- Turned by a handwheel, this part moves a rubber washer on and off the seat of a water valve. It needs 6 mm of lift in four turns.
- Datum: the seat's crest, outwards positive, valve shut.
- Rubber washer: 12 mm across, 3 thick, back face at 2.6; held by an M3 × 8 screw whose head bears at −0.1.
- Valve neck: 13.6 mm bore from 0, then M15 × 1.5 thread from 2.3 to 21.1. The stem goes in from the outer end.
- Support washer, the opening stop: inner face at 21.1, hole 9.1.
- Rubber packing: 22.3 to 26.9, free hole 7.85, pushed on over the outer end.
- Nut: 9.0 mm guide hole, 26.9 to 30.0.
- Handwheel: square socket tapering 4° a side, mouth at 34.4, floor at 43.8 and 6.36 across; drawn on by an M4 × 10 screw whose head bears at 46.3.
- Loads: 4 N m twist; 200 N inward push, 24.6 mm off the axis.
- Fresh water to 70 °C. 20,000 a year.

Nearly everything here is round and threaded, so the stem is turned from C360 brass bar, then milled for the square and chromed.

The 13.4 mm head passes the neck's bore with 0.1 mm a side. Its cup is 12 mm across and 2 deep: the rubber stands 1 mm proud and the rim keeps it from spreading. The M15 thread is 9.5 mm long and stays wholly inside the neck's thread through the lift. Its shoulder lies 6 mm short of the support washer when shut, which sets the travel.

The shank is 8.85 mm, a running fit in the nut. The tip narrows to 7.6 mm so that the 7.85 mm packing hole starts on it easily.

The square matches the socket's taper and ends 1 mm short of its floor, so the screw wedges the two tight. At the socket's mouth it is 7.7 mm across round a 3.3 mm hole. The circle within the flats sees 47 MPa from the twist and about 115 MPa from the push.

CAD program (FreeCAD, mm):

```python
"""Stem. Z runs outwards from the rim of its cup, which lies 0.6 mm outside the seat's crest when the valve is shut.

NECK_END and the names in _AT are places along the valve, counted from 2.2 mm inside the crest.
"""

import math
import FreeCAD as App
import Part
from FreeCAD import Vector

NECK_END = 24.5
STEM_THREAD = 15
SEAT_AT = 2.2
LIFT = 6
SEAL_D = 12
SEAL_T = 3
SEAL_SQUEEZE = 0.4
SUPPORT_T = 1.2
NUT_HOLE = 9
SHANK_D = NUT_HOLE - 0.15
TIP_D, TIP_LENGTH = 7.6, 1.5  # leads the packing on
HEAD_D, HEAD_LENGTH, CUP_DEPTH, WAIST_D, WAIST_TO = 13.4, 3, 2, 12.6, 5
SQUARE, SQUARE_TAPER, SQUARE_LENGTH, SQUARE_RUN_OUT = 6.5, 4, 9, 3  # at the tip; the wheel screw draws the socket tight on the taper
SEAL_SCREW = 3
SEAL_DRILL = 2.5
SEAL_TAP_DEPTH = 6.5
WHEEL_SCREW = 4
WHEEL_DRILL = 3.3
WHEEL_TAP_DEPTH = 8
TAP_ROOM, TAP_SINK = 2, 0.2  # drilled beyond each tap, and countersunk round it
WHEEL_AT = 48
WEB_T = 2
SOCKET_DRAW = 1
SEAL_AT = SEAT_AT - SEAL_SQUEEZE
STEM_AT = SEAL_AT + SEAL_T - CUP_DEPTH
STEM_LENGTH = WHEEL_AT - WEB_T - SOCKET_DRAW - STEM_AT
SQUARE_SLOPE = math.tan(math.radians(SQUARE_TAPER))
SUPPORT_AT = NECK_END - SUPPORT_T
SHOULDER = SUPPORT_AT - LIFT - STEM_AT
STEM = [(HEAD_D, 0), (HEAD_D, HEAD_LENGTH), (WAIST_D, HEAD_LENGTH), (WAIST_D, WAIST_TO), (HEAD_D, WAIST_TO), (STEM_THREAD, WAIST_TO + 0.9),
        (STEM_THREAD, SHOULDER - 0.9), (HEAD_D, SHOULDER), (SHANK_D, SHOULDER), (SHANK_D, STEM_LENGTH - TIP_LENGTH), (TIP_D, STEM_LENGTH)]
Z = Vector(0, 0, 1)


def turned(outline):
    """Revolves an outline of (diameter, height) points about the Z axis."""
    points = [(0, outline[0][1]), *[(d / 2, z) for d, z in outline], (0, outline[-1][1])]
    wire = Part.makePolygon([Vector(x, 0, z) for x, z in points + points[:1]])
    return Part.Face(wire).revolve(Vector(0, 0, 0), Z, 360)


def tap(part, screw, drill, depth, z, direction):
    """Cuts a countersunk screw hole and its drilled end into the part, from height z."""
    start = Vector(0, 0, z)
    part = part.cut(Part.makeCylinder(screw / 2, depth, start, direction))
    part = part.cut(Part.makeCone(screw / 2 + TAP_SINK, screw / 2, TAP_SINK, start, direction))
    return part.cut(Part.makeCylinder(drill / 2, depth + TAP_ROOM, start, direction))


part = turned(STEM).cut(Part.makeCylinder(SEAL_D / 2, CUP_DEPTH))

# Tapered square; its flats run out in the cutter's radius
sin, cos = math.sin(math.radians(SQUARE_TAPER)), math.cos(math.radians(SQUARE_TAPER))
flat_top = Vector(SQUARE / 2, -SHANK_D, STEM_LENGTH)
flat_end = flat_top + Vector(SQUARE_LENGTH * SQUARE_SLOPE, 0, -SQUARE_LENGTH)
centre = flat_end + Vector(SQUARE_RUN_OUT * cos, 0, SQUARE_RUN_OUT * sin)
arc_middle = centre + Vector(sin - cos, 0, -sin - cos) * (SQUARE_RUN_OUT / math.sqrt(2))
arc_end = centre + Vector(SQUARE_RUN_OUT * sin, 0, -SQUARE_RUN_OUT * cos)
corner = Vector(arc_end.x, -SHANK_D, STEM_LENGTH)
outline = Part.Wire([
    Part.LineSegment(flat_top, flat_end).toShape(),
    Part.Arc(flat_end, arc_middle, arc_end).toShape(),
    Part.LineSegment(arc_end, corner).toShape(),
    Part.LineSegment(corner, flat_top).toShape(),
])
flat = Part.Face(outline).extrude(Vector(0, 2 * SHANK_D, 0))
for angle in (0, 90, 180, 270):
    part = part.cut(flat.rotated(Vector(0, 0, 0), Z, angle))

part = tap(part, SEAL_SCREW, SEAL_DRILL, SEAL_TAP_DEPTH, CUP_DEPTH, Z)
part = tap(part, WHEEL_SCREW, WHEEL_DRILL, WHEEL_TAP_DEPTH, STEM_LENGTH, -Z)

result = part.removeSplitter()
Part.show(result)
```
